Three of these tie two plates together round a belt pulley in a robot's drive. One plate carries the gearmotor and the other the pulley's outer bearing, so the plates must stay parallel and in line.

Datum: the inner face of one plate.

- The other plate's inner face is 66 mm away.
- Each plate is 8 mm thick, with a seat 10 mm across and 3 mm deep in its inner face.
- An M6 countersunk screw comes through each plate on the seat's axis; its tip reaches 8 mm past the inner face.
- Belts pass 24 mm from the axis at the nearest.
- A ring 10 mm high, which clamps the bearing's plate to the robot's wall, lies against that plate's inner face. It is 12 mm from the axis, and about 9 mm when the plates are shifted to slacken the belts.
- Worst load at peak torque: about 550 N sideways between the two ends, with the plates kept parallel.
- Dry inside. 900 a year.

The plates have to be both spaced and centred, so each end has a shoulder for the distance and a spigot for the place. All of it is turned from 16 mm round 6061 bar.

The shoulders are 66 mm apart. The spigots are 9.97 mm across for the 10 mm seats, and only 2.5 mm long, so that they never touch the bottom and the shoulders always bear.

Held parallel at both ends, the pillar bends most at the shoulders: 550 N × 33 mm = 18 N m. The 16 mm section with its M6 hole has 394 mm³, which gives 46 MPa, far below the alloy's yield of about 270. The radius of 8 mm leaves 16 mm to the belts, but only about 1 mm to the clamp ring when the belts are slackened, so the pillar can't be made thicker there.

The threads are 13 mm deep. The screws engage 10.5 mm of them, 1.75 diameters, which suits aluminium.

The part in build123d (millimetres):

```python
"""Cradle pillar."""

from build123d import *

TUB_T = 4
TUB_X = 178
WALL_X = TUB_X - TUB_T
MOTOR_X = 92
CRADLE_T = 8
CRADLE_L = WALL_X - MOTOR_X
PILLAR_D = 16
PILLAR_SPIGOT = (10, 3)
PILLAR_THREAD = 13
PITCH = {3: 0.5, 4: 0.7, 5: 0.8, 6: 1, 8: 1.25, 10: 1}  # M10 is a fine thread
DOWN = (Align.CENTER, Align.CENTER, Align.MAX)
FLIP = Rot(180, 0, 0)


def profile(*corners):
    """A half section for revolving about z, from (radius, z) corners; a third number chamfers that corner."""
    points = []
    for before, here, after in zip(corners[-1:] + corners[:-1], corners, corners[1:] + corners[:1]):
        at = Vector(here[0], 0, here[1])
        points += [at + (Vector(to[0], 0, to[1]) - at).normalized() * here[2] for to in (before, after)] if len(here) > 2 else [at]
    return Face(Wire.make_polygon(points))


def drill(places, diameter, depth):
    with Locations(*places):
        Cylinder(diameter / 2, depth, align=DOWN, mode=Mode.SUBTRACT)


def tap(places, size, depth):
    """A blind thread; its core is drilled three pitches deeper."""
    drill(places, size, depth)
    drill(places, round(size - PITCH[size], 1), depth + 3 * PITCH[size])


length, r, spigot, out = CRADLE_L - 2 * CRADLE_T, PILLAR_D / 2, PILLAR_SPIGOT[0] / 2 - 0.015, PILLAR_SPIGOT[1] - 0.5
with BuildPart() as pillar:
    revolve(profile((0, -out), (spigot, -out, 0.3), (spigot, 0), (r, 0, 0.3), (r, length, 0.3), (spigot, length), (spigot, length + out, 0.3), (0, length + out)), Axis.Z)
    tap([Pos(0, 0, length + out), Pos(0, 0, -out) * FLIP], 6, PILLAR_THREAD)

result = pillar.part
```
